A small robot arm stands on a café table, and this base under its foot lets two people lift it on and off. Measured from the foot's axis, with y toward the clamped table edge, the 128 mm foot has four M6 bolts on a 110 mm circle at 45°, 135°, 225° and 315°, reaching 7 mm below it, and two 5 mm pins at x = ±55 that go 6 mm down. Two handles are centred at (−132, −60) and (233, 31), each with M4 threads 96 mm apart along y; two G-clamps press 22 × 30 mm pads at (−162, 102) and (258, 98), with their bows 60 mm behind the pads' centres. The arm tips the base with up to 56 N m; it must lie flat, weigh under 4 kg and bear spilt ink, and 4,000 are needed a year.

The weight limit picks the material. At 470 × 308 × 8 mm the plate weighs 3.1 kg in aluminium and would weigh 9.1 kg in steel; aluminium does not rust under spilt ink either.

The 8 mm thickness comes from the foot bolts. Their 7 mm ends are fully in thread and stop 1 mm short of the table. Tipping pulls each with 56 N m ÷ (2 × 78 mm) = 360 N, which that thread carries easily.

The length leaves 14 mm outside each clamp pad. The back edge lies at y = 154, clear of the nearer clamp bow at 158. Handle screws are countersunk from below so that the plate lies flat.

The outline and its four 8 mm corner holes are laser cut. Holes that fit or carry threads are drilled, since a laser's edge is too rough for them. The pin holes are then reamed to 4.98 mm, to hold the pins by a press fit: a drill alone cuts too wide for that. Three more M4 holes stand near one end.

CAD program (CadQuery, mm):

```python
"""Plate."""

import math
import cadquery as cq

DOWEL_PRESS = 0.02
CLEARANCE = {2.5: 2.9, 3: 3.4, 4: 4.5, 5: 5.5, 6: 6.6}
ISO10642_HEAD = {4: 8.96, 6: 13.44}
FOOT_BOLT_R = 55
FOOT_BOLT_ANGLES = (45, 135, 225, 315)
FOOT_DOWEL_D = 5
FOOT_DOWEL_ANGLES = (0, 180)
PLATE_LENGTH, PLATE_WIDTH, PLATE_THICK, PLATE_X, PLATE_CORNER = 470, 308, 8, 48, 8
PLATE_CORNER_HOLE, PLATE_HOLE_INSET = 8, 10
PLATE_SMALL_HOLES = ((273, -126), (255, -144), (273, -60))  # M4
HANDLES = ((-132, -60), (233, 31))
HANDLE_SPAN = 96


def polar(r, angle):
    return (r * math.cos(math.radians(angle)), r * math.sin(math.radians(angle)))


HANDLE_SCREWS = [(x, y + way * HANDLE_SPAN / 2) for x, y in HANDLES for way in (-1, 1)]
PLATE_CORNER_HOLES = [(PLATE_X + a * (PLATE_LENGTH / 2 - PLATE_HOLE_INSET), b * (PLATE_WIDTH / 2 - PLATE_HOLE_INSET)) for a in (-1, 1) for b in (-1, 1)]

part = (
    cq.Workplane("XY")
    .moveTo(PLATE_X, 0)
    .rect(PLATE_LENGTH, PLATE_WIDTH)
    .extrude(PLATE_THICK)
    .edges("|Z")
    .fillet(PLATE_CORNER)
)

part = (
    part.faces(">Z")
    .workplane(origin=(0, 0, 0))
    .pushPoints(PLATE_CORNER_HOLES)
    .hole(PLATE_CORNER_HOLE)
    .pushPoints([polar(FOOT_BOLT_R, angle) for angle in FOOT_BOLT_ANGLES])
    .hole(6)
    .pushPoints([polar(FOOT_BOLT_R, angle) for angle in FOOT_DOWEL_ANGLES])
    .hole(FOOT_DOWEL_D - DOWEL_PRESS)
    .pushPoints(PLATE_SMALL_HOLES)
    .hole(4)
)

# seen from below, y is reversed
result = (
    part.faces("<Z")
    .workplane(origin=(0, 0, 0))
    .pushPoints([(x, -y) for x, y in HANDLE_SCREWS])
    .cskHole(CLEARANCE[4], ISO10642_HEAD[4], 90)
)
```
